Two of these couplings hang a gearmotor inside a conveyor roller: one drives the tube, the other holds the motor's reaction, and both must absorb bumps and slight misalignment without rattling on reversal. Each is glued onto a steel hub with eight splines, 3 mm wide, 22 mm across the roots, 28 mm across the tips and 14 mm long, and is pressed without glue into a metal socket with eight lobes in line with them, 8 mm wide, 27 mm across the roots and 38 mm across the tips at its mouth, with R2.5 corners and walls that close in by 1.5 degrees a side. The rear socket is 15 mm deep; the driving one is 14 mm deep, and 1 mm stays free between its floor and the cushion, so that the motor is never clamped lengthwise. From the socket's floor it is 17 mm to the next part beyond the mouth, which must stay clear, and at the rear 15 mm to a 31 mm drum; the torque is 2.8 N m at up to 105 °C, and 100,000 are needed a year.

Rubber can take up the bumps and the misalignment, and HNBR bears the 105 °C. Compression moulding gives the lobed shape directly.

Each of the eight lobes pushes with 2.8 / (8 x 0.01625) = 22 N. The hub's splines key into the rubber from inside, in line with the lobes. The bore has the hub's own size, so the glue must take up any play between them.

To leave no play on reversal, the lobes are oversize: 38.5 mm across and 8.2 mm wide at the large end. The outside tapers with the socket, so the squeeze is the same along the length. In the rear socket it is 0.5 mm across and 0.2 mm on a lobe's width. In the driving socket the large end stands 2 mm out of the mouth, which leaves 0.4 mm and 0.1 mm. A lobe moulded 0.1 mm narrow would have no squeeze on its flanks there, so the width must be held between 8.2 and 8.4 mm. The drawn 8.2 mm is the bottom of that band, so the lobes must be drawn 0.1 mm wider, at 8.3 mm.

Squeezed rubber keeps its volume and needs somewhere to go. The crowns have a 4 mm radius, which leaves the socket's R2.5 corners free, and the roots are 0.4 mm clear of its ridges. At 15 mm long, the cushion also leaves 2 mm of the 17 mm. In the driving socket 1 mm of this is the play at the floor, which must stay free, so only 1 mm is left for bulging toward the next part. At the rear only the lobes have the 2 mm, outside the 31 mm drum; the rest lies against it. How far it bulges when hot is still to be tested.

CAD program (CadQuery, mm):

```python
"""Cushion.

z = 0 is the large end, on the side of the socket's mouth; z runs toward the socket's floor.
"""

import math
import cadquery as cq

DRAFT, CAST_R = 1.5, 0.7
LOBES, LOBE_D, LOBE_ROOT, LOBE_W, LOBE_RADII, CUSHION_L = 8, 38, 27, 8, (2.5, 0.8), 15
LOBE_SQUEEZE, FLANK_SQUEEZE = 0.5, 0.2  # on the diameter, and on the width of a lobe, with the large end flush with the mouth
CROWN_R, ROOT_RELIEF = LOBE_W / 2, 0.8  # the rubber leaves the socket's corners and ridges free
STAR_D = 28
STAR_ROOT = 22
STAR_W = 3


def die_core(outline, depth, angle=DRAFT):
    """A drafted solid, rounded at its small end."""
    return outline.extrude(depth, taper=angle).faces(">Z").edges().fillet(CAST_R)


def polar(r, angle, center=(0, 0)):
    return center[0] + r * math.cos(angle), center[1] + r * math.sin(angle)


def star(tip, root, width, tip_r, root_r):
    # centres of the fillets beside a lobe that points along +x
    tip_y, root_y = width / 2 - tip_r, width / 2 + root_r
    tip_c = (math.sqrt((tip / 2 - tip_r) ** 2 - tip_y**2), tip_y)
    root_c = (math.sqrt((root / 2 + root_r) ** 2 - root_y**2), root_y)
    tip_a, root_a = math.atan2(tip_y, tip_c[0]), math.atan2(root_y, root_c[0])

    # one side of the lobe, from its crown to its root
    crown_end = polar(tip / 2, tip_a)
    crown_mid = polar(tip_r, (tip_a + math.pi / 2) / 2, tip_c)
    flank_top = (tip_c[0], width / 2)
    flank_foot = (root_c[0], width / 2)
    root_mid = polar(root_r, (root_a - 1.5 * math.pi) / 2, root_c)
    root_end = polar(root / 2, root_a)

    pitch = 2 * math.pi / LOBES
    outline = cq.Workplane("XY").moveTo(root_end[0], -root_end[1])
    for i in range(LOBES):
        c, s = math.cos(i * pitch), math.sin(i * pitch)

        def at(p, side=1):
            x, y = p[0], side * p[1]
            return x * c - y * s, x * s + y * c

        outline = (
            outline.threePointArc(at(root_mid, -1), at(flank_foot, -1))
            .lineTo(*at(flank_top, -1))
            .threePointArc(at(crown_mid, -1), at(crown_end, -1))
            .threePointArc(at((tip / 2, 0)), at(crown_end))
            .threePointArc(at(crown_mid), at(flank_top))
            .lineTo(*at(flank_foot))
            .threePointArc(at(root_mid), at(root_end))
            .threePointArc(at(polar(root / 2, pitch / 2)), at(polar(root / 2, pitch - root_a)))
        )
    return outline.close()


SPLINED = star(STAR_D, STAR_ROOT, STAR_W, 1, 0.8)

# its socket squeezes the crowns, which bulge into its corners
cushion = die_core(
    star(LOBE_D + LOBE_SQUEEZE, LOBE_ROOT - ROOT_RELIEF, LOBE_W + FLANK_SQUEEZE, CROWN_R, LOBE_RADII[1]), CUSHION_L
).cut(SPLINED.extrude(CUSHION_L))

result = cushion
```
